Please design the plate that carries a camera into its underwater housing. The camera is screwed to it on the bench, and both slide in from behind.

Use x from the lens axis, y forwards from the housing's joint, and z from the top of the fixed guide. The guide has a 60° dovetail groove, 26 mm wide at its floor, 4 mm down. Its stop is at y = 34, x = 11.5 to 18.5, up to z = 3.

The camera's underside is at z = 5.8 and its front at y = 28. Its 1/4-20 socket is at y = 6, and a hole for a 4 mm pin at y = 20. The captive camera screw has a 14 mm head 3.5 mm high and a 9 mm clip. Two rubber pads, 12 x 32 x 1 mm, go under the camera. A catch turns on an M3 screw at the back, y = −15, z = 2. A side stop takes two M3 screws in the front face, at x = −24 and −17, z = 4.3.

Camera and lens weigh up to 2 kg. 300 a year.

The camera must not turn on its screw, and the tray must not rattle in its groove. The tray is milled from 6061 aluminium in one piece, plate and tongue together, and hard anodised for the slide.

The plate is 52 mm wide and 5.5 mm thick. At its front a fence stands 3 mm higher, with its rear face at y = 28, against the camera's front. With the pin at y = 20 it fixes the camera's angle.

The tongue has 0.08 mm of play on its faces. Its nose tapers by 3.5 mm a side over 6 mm, to find the groove. The camera screw's head sits in a 15 mm bore from below and stays inside the tongue, so it cannot drag. Its clip lies in a recess on top, which keeps the screw captive.

The pads sit in pockets 0.7 mm deep, so 0.3 mm of rubber stands up to grip the camera. The three M3 threads are in the end faces.

CAD program (CadQuery, mm):

```python
"""Tray. Here z counts from 27 mm below the top of the guide; x and y are the brief's."""

from math import radians, tan
import cadquery as cq

PITCH = {3: 0.5, 4: 0.7, 5: 0.8, 8: 1.25}
PRESS = 0.03  # a dowel's hole is reamed so much under size

GUIDE_TOP = 27
DOVETAIL_Z = 23
DOVETAIL_HALF = 13
TRAY_Y, TRAY_END, TRAY_TOP, FENCE_TOP, TRAY_CATCH_Z, CAMERA_SCREW_Y, CAMERA_PIN_Y = -15, 34, 32.5, 35.5, 29, 6, 20
TRAY_PADS, SIDE_STOP_HOLES = [(-15.5, 7), (15.5, 7)], [(-24, 31.3), (-17, 31.3)]
DOVETAIL_PLAY = 0.08
TRAY_LEAD = (3.5, 6)


def panel(x0, y0, x1, y1, z, height, r):
    """An upright block with rounded corners, standing on z."""
    return (
        cq.Workplane("XY", origin=(x0, y0, z))
        .box(x1 - x0, y1 - y0, height, centered=False)
        .edges("|Z")
        .fillet(r)
    )


def tapped(origin, way, d, screw):
    """A blind thread along Y (way 1 or -1) for a screw that goes in so far."""
    thread = screw + 1.6 * PITCH[d]
    drill = screw + 3.2 * PITCH[d]
    core = (d - PITCH[d]) / 2
    tip = drill + core * tan(radians(20))
    wall = [(0, 0), (d / 2, 0), (d / 2, thread), (core, thread), (core, drill), (0, tip)]
    return (
        cq.Workplane("XY", origin=origin)
        .polyline([(r, way * depth) for r, depth in wall])
        .close()
        .revolve(360, (0, 0, 0), (0, 1, 0))
    )


def dovetail(play):
    narrow = DOVETAIL_HALF - (GUIDE_TOP + 0.2 - DOVETAIL_Z) / tan(radians(60))
    foot = DOVETAIL_HALF - play - play / tan(radians(60))
    return [(-foot, DOVETAIL_Z + play), (foot, DOVETAIL_Z + play), (narrow - play, GUIDE_TOP + 0.2), (play - narrow, GUIDE_TOP + 0.2)]


tray = panel(-26, TRAY_Y, 26, TRAY_END - 2, GUIDE_TOP, TRAY_TOP - GUIDE_TOP, 2)
tray = tray.union(panel(-29, TRAY_END - 6, 35, TRAY_END, GUIDE_TOP, FENCE_TOP - GUIDE_TOP, 1))
tray = tray.union(
    cq.Workplane("XZ", origin=(0, TRAY_END, 0))
    .polyline(dovetail(DOVETAIL_PLAY))
    .close()
    .extrude(TRAY_END - TRAY_Y)
)

for way in (1, -1):
    corner = [(way * DOVETAIL_HALF, TRAY_END), (way * (DOVETAIL_HALF - TRAY_LEAD[0]), TRAY_END), (way * DOVETAIL_HALF, TRAY_END - TRAY_LEAD[1])]
    tray = tray.cut(
        cq.Workplane("XY", origin=(0, 0, DOVETAIL_Z))
        .polyline(corner)
        .close()
        .extrude(GUIDE_TOP - DOVETAIL_Z)
    )

for x, y in TRAY_PADS:
    tray = tray.cut(panel(x - 6.2, y - 16.2, x + 6.2, y + 16.2, TRAY_TOP - 0.7, 0.7, 3.2))

camera_screw = cq.Workplane("XY", origin=(0, CAMERA_SCREW_Y, TRAY_TOP))
tray = (
    tray.cut(camera_screw.circle(16 / 2).extrude(-1.5))
    .cut(camera_screw.circle(6.5 / 2).extrude(-10))
    .cut(camera_screw.workplane(offset=-5).circle(15 / 2).extrude(-5))
)
tray = tray.cut(
    cq.Workplane("XY", origin=(0, CAMERA_PIN_Y, TRAY_TOP)).circle((4 - PRESS) / 2).extrude(-10)
)

tray = tray.cut(tapped((0, TRAY_Y, TRAY_CATCH_Z), 1, 3, 4.5))
for x, z in SIDE_STOP_HOLES:
    tray = tray.cut(tapped((x, TRAY_END, z), -1, 3, 4))

result = tray
```
